- A round insert for each side of a robot's head. It fills a well in the head's shell and clamps the shell to the frame inside.
- Datum: the well's floor and centre. The well is 90.6 mm across.
- The frame plate lies 16 mm below the floor and has M4 threads 24 mm above and below the centre. It is 4 mm thick, and the head's sensor unit lies flat against its back, behind half of each thread. The shell has clearance holes there.
- Screws are M4 x 25, and their heads must be reached from outside.
- The shell's side stands about 37 mm above the floor at the well's front edge and about 24 mm at the rear. The insert must not stand out beyond it.
- Load: the light shell's weight and knocks to the head.
- Left and right are mirrored. Four a year, in view, in soot and drips.

Four pieces a year with a shaped face point to laser-sintered PA12, painted dark. The disc is 90 mm across, which leaves 0.3 mm all round in the well.

Its face is tilted by 20 degrees. It is flush with the shell at the front edge and sinks to about 5 mm above the floor at the rear, some 20 mm below the shell there, so it stands out nowhere. A ring groove, a square recess with a button and four small pads give the face its relief.

The screw heads sit 6 mm above the floor in open wells. An M4 x 25 then spans 6 mm of insert and 16 mm of shell, and has 3 mm left for the frame plate. Seats at 5 mm would leave it 4 mm, the plate's whole thickness, with no room for a long screw: one may be 0.42 mm over its length, and would press on the sensor unit before it clamps the shell. From 6 mm even that one ends 0.58 mm short of the unit, and the 3 mm of thread in the plate are enough for the light shell.

From behind, a pocket 34 across and 12 deep, and another 22 across and 20 deep under the thick front, save nylon. Upper and lower halves are alike, so the same piece serves both ears.

CAD program (CadQuery, mm):

```python
"""Ear insert."""

import cadquery as cq

CLEAR = 4.5  # M4, ISO 273 medium
HEAD = 7  # M4, ISO 4762

HEAD_X = 40
HEAD_T = 4
EAR_D, EAR_X = 90, 60
GRIP = 22

seat_z = HEAD_X + HEAD_T + GRIP - EAR_X
face = cq.Workplane("XY", origin=(0, 0, 21)).transformed(rotate=(0, -20, 0))

above_face = (
    cq.Workplane("XZ", origin=(0, 0, 21))
    .transformed(rotate=(0, 0, 20))
    .polyline([(0, 5), (26, 3), (28, -4), (31, -4), (40, 1), (EAR_D, -5), (EAR_D, 60), (0, 60)])
    .close()
    .revolve(360, (0, 0), (0, 1))
)
posts = face.workplane(offset=-5).polarArray(27, 45, 360, 4).circle(4.5).extrude(7.5)
pocket = (
    face.workplane(offset=1.5)
    .placeSketch(cq.Sketch().rect(26, 26).vertices().fillet(3))
    .extrude(4.5)
)
hub = face.workplane(offset=1.5).circle(7).extrude(2.5)

screws = [(0, -24), (0, 24)]
ear = (
    cq.Workplane("XY")
    .circle(EAR_D / 2)
    .extrude(50)
    .cut(above_face)
    .union(posts)
    .cut(pocket)
    .union(hub)
    .cut(cq.Workplane("XY").circle(17).extrude(12))
    .cut(cq.Workplane("XY").center(30, 0).circle(11).extrude(20))
    .cut(cq.Workplane("XY").pushPoints(screws).circle(CLEAR / 2).extrude(seat_z))
    .cut(cq.Workplane("XY", origin=(0, 0, seat_z)).pushPoints(screws).circle((HEAD + 0.8) / 2).extrude(50))
)

result = ear
```
